An operator pushes and pulls a wheel cradle by two upright hand bars, one beside each of its front posts. Each bar needs a holder that also shields the hand from the wheel behind it.

- Post: steel tube 50.8 mm square, wall 3.2 mm, corner radius 5 mm. Datums are its outer side face and its front face.
- Hand bar: 22.2 mm in diameter, 171.9 mm long, upright. Its axis is 24 mm out from the side face and 45.2 mm ahead of the front face. An M6 screw enters each end along the axis.
- The wheel is behind the posts; the operator stands in front.
- Load: 200 N at the bar, forward or back.
- No sharp edge within the hand's reach.
- The left and right posts should take the same part.
- Twelve a year.

Holding a bar at both ends and shielding the hand behind it suggests a U. One strip of 3.04 mm S235 sheet, laser-cut and bent twice, does both. It is welded to the post's side and painted with it.

The U is 178 mm high outside, which leaves exactly the bar's 171.9 mm between its flanges. It is 62 mm wide, so the shield reaches 38 mm beyond the bar's axis. The flanges are 107 mm deep. Their rear 41 mm lies on the flat of the post's side for the weld, and the rest carries the bar forward.

A push acts in the plane of the flanges, where they are stiff. The 200 N at 24 mm from the post makes only 4.8 Nm at the weld.

One 6.6 mm hole in each flange takes the bar's screw. The U is the same above and below its middle, so turned over it fits the other post. Inside bends have a 4 mm radius, and cut edges are deburred before painting. The flanges' four front corners stand 16 mm ahead of the bar's axis, where a hand meets them. Deburring alone would leave their points, so they are cut to a 10 mm radius.

CAD program (build123d, mm):

```python
"""Grip guard.

x runs forward from the shield's rear face, which lies 45.8 behind the post's front face; y runs along the bar from its middle;
z runs outward from the middle of the U's width, and the post's side face lies at z = -31.
"""

import functools
from build123d import *

T3 = 3.04
CLEAR = {3: 3.4, 4: 4.5, 5: 5.5, 6: 6.6, 8: 9, 10: 11, 12: 13.5}
GUARD_WIDTH = 62
GUARD_DEPTH = 107
GUARD_HEIGHT = 178
GRIP_AT = (24, 91)
UP = (0, 0, 1)
LEFT = (-1, 0, 0)
RIGHT = (1, 0, 0)
FRONT = (0, -1, 0)
BACK = (0, 1, 0)
HANGING = (Align.CENTER, Align.CENTER, Align.MAX)
CENTRE = [(0, 0)]


def on(point, normal, x=None):
    """A place whose z is the normal; on upright faces its y points up."""
    return Location(Plane(point, x_dir=x or {FRONT: RIGHT, BACK: LEFT, RIGHT: BACK, LEFT: FRONT}.get(normal, RIGHT), z_dir=normal))


def spread(place, spots, z=0, turn=Location()):
    return [place * Pos(x, y, z) * turn for x, y in spots]


def piece(make):
    """Builds a piece once and names it after its function."""
    @functools.cache
    @functools.wraps(make)
    def named():
        part = make()
        part.label = make.__name__[5:].replace("_", " ").capitalize()
        return part
    return named


def outline(*points):
    """A sketch through corners (x, y) or (x, y, radius)."""
    with BuildSketch(mode=Mode.PRIVATE) as sketch:
        with BuildLine():
            if any(len(p) > 2 for p in points):
                FilletPolyline(*[p[:2] for p in points], radius=[p[2] if len(p) > 2 else 0 for p in points], close=True)
            else:
                Polyline(*points, close=True)
        make_face()
    return sketch.sketch


def folded(path, thickness, radius=None):
    """The section of a bent sheet that lies left of the path; inside radii are 1.3 x the thickness, unless given."""
    points, radius = [Vector(*p) for p in path], radius or round(1.3 * thickness)
    normals = [Vector(a.Y - b.Y, b.X - a.X).normalized() for a, b in zip(points, points[1:])]
    near, far = [], []
    for k, point in enumerate(points):
        a, b = normals[max(k - 1, 0)], normals[min(k, len(normals) - 1)]
        turn, other = a.cross(b).Z, point + (a + b) * (thickness / (1 + a.dot(b)))
        near.append((point.X, point.Y, *([radius + thickness * (turn > 0)] if abs(turn) > 0.01 else [])))
        far.append((other.X, other.Y, *([radius + thickness * (turn < 0)] if abs(turn) > 0.01 else [])))
    return outline(*near, *reversed(far))


def face_at(at):
    return at if isinstance(at, Location) else Pos(0, 0, at)


def drill(diameter, spots, at, depth):
    """Holes that go down from a face, which is given by its height or as a place."""
    with Locations(*spread(face_at(at), spots)):
        Cylinder(diameter / 2, depth, align=HANGING, mode=Mode.SUBTRACT)


def lay(sketch, low, high, mode=Mode.ADD):
    """Extrudes a flat sketch between two heights."""
    extrude(Pos(0, 0, low) * sketch, amount=high - low, dir=UP, mode=mode)


@piece
def make_grip_guard():
    half = GUARD_HEIGHT / 2
    with BuildPart() as guard:
        lay(folded([(GUARD_DEPTH, half), (0, half), (0, -half), (GUARD_DEPTH, -half)], T3), -GUARD_WIDTH / 2, GUARD_WIDTH / 2)
        fillet(guard.edges().filter_by(Axis.Y).group_by(Axis.X)[-1], 10)  # the flanges' front corners, where a hand meets them
        drill(CLEAR[6], CENTRE, on((GRIP_AT[1], half, GRIP_AT[0] - GUARD_WIDTH / 2), BACK), GUARD_HEIGHT)
    return guard.part


result = make_grip_guard()
```
